Opposite a servo's driven disc, this piece carries the second arm of a U-shaped bracket on a ball bearing, so that the joint is held from both sides. Measured along the joint's axis from the servo's face, the arm's inner face lies at 4.0 mm. The arm has 2.7 mm holes on a 22 mm circle, eight of them, the first at 22.5 degrees, round a 10.2 mm bore; its end is 28 mm across. The bearing is open, 10 x 15 x 3 mm, and sits on a fixed pin. A stumble puts 280 N across the axis. The piece must go in sideways with the bracket already in place, and be turned until its holes line up. Each robot has 18 joints, which makes 90 pieces a year.

There are 4.0 mm between the servo's face and the arm. I make the disc 3.5 mm thick, so it slides in with 0.5 mm to spare, and 28 mm across to match the arm.

It's turned from aluminium 6061. Rim and bearing seat are cut in one chucking, so they run true to each other. The seat is 14.99 mm for a light press on the 15 mm ring, and 3 mm deep. It ends at a 0.5 mm shoulder with a 14 mm opening. The shoulder is on the arm's side, and the arm's smaller bore then covers the balls of the open bearing.

Eight tapped M2.5 holes match the arm. They leave 2.25 mm of metal toward the seat and 1.75 mm toward the rim.

Once the disc is between arm and servo, fingers can't reach it. Two 2 mm holes in the rim, 4 mm deep and midway between screw holes, take a pin that carries it in and turns it.

CAD program (FreeCAD, mm):

```python
"""Idler disc. Its face toward the servo lies on z = 0, 0.5 mm from the servo's face; z runs toward the arm, which it meets at z = 3.5."""

import math

import FreeCAD as App
import Part
from FreeCAD import Vector

DISC_D = 28
DISC_PCD = 22
DISC_HOLES = [22.5 + 45 * k for k in range(8)]
BEARING_OD = 15
BEARING_W = 3
IDLER_T, IDLER_SEAT_D, IDLER_SHOULDER_D, IDLER_LEAD_IN = 3.5, BEARING_OD - 0.01, 14, 0.5
HANDLE_D, HANDLE_DEEP, HANDLE_HOLES = 2, 4, (90, -90)  # in the rim, for the pin that carries the disc in and clocks it
EDGE = 0.3  # lead-in on turned pieces


def polar(r, bearing, z=0):
    a = math.radians(bearing)
    return Vector(r * math.cos(a), r * math.sin(a), z)


disc = Part.makeCylinder(DISC_D / 2, IDLER_T)
disc = disc.makeChamfer(IDLER_LEAD_IN, [e for e in disc.Edges if isinstance(e.Curve, Part.Circle)])

disc = disc.cut(Part.makeCylinder(IDLER_SHOULDER_D / 2, IDLER_T + 2, Vector(0, 0, -1)))
disc = disc.cut(Part.makeCylinder(IDLER_SEAT_D / 2, BEARING_W + 1, Vector(0, 0, -1)))
disc = disc.makeChamfer(EDGE, [
    e for e in disc.Edges
    if isinstance(e.Curve, Part.Circle) and e.Curve.Radius < DISC_PCD / 2 and abs(e.Curve.Center.z) < 1e-6
])

for a in DISC_HOLES:
    disc = disc.cut(Part.makeCylinder(2.5 / 2, IDLER_T + 2, polar(DISC_PCD / 2, a, -1)))

for a in HANDLE_HOLES:
    out = polar(1, a)
    bottom = DISC_D / 2 - HANDLE_DEEP
    tip = 0.3 * HANDLE_D
    disc = disc.cut(Part.makeCylinder(HANDLE_D / 2, HANDLE_DEEP + 1, polar(bottom, a, IDLER_T / 2), out))
    disc = disc.cut(Part.makeCone(0, HANDLE_D / 2, tip, polar(bottom - tip, a, IDLER_T / 2), out))

result = disc
Part.show(result)
```
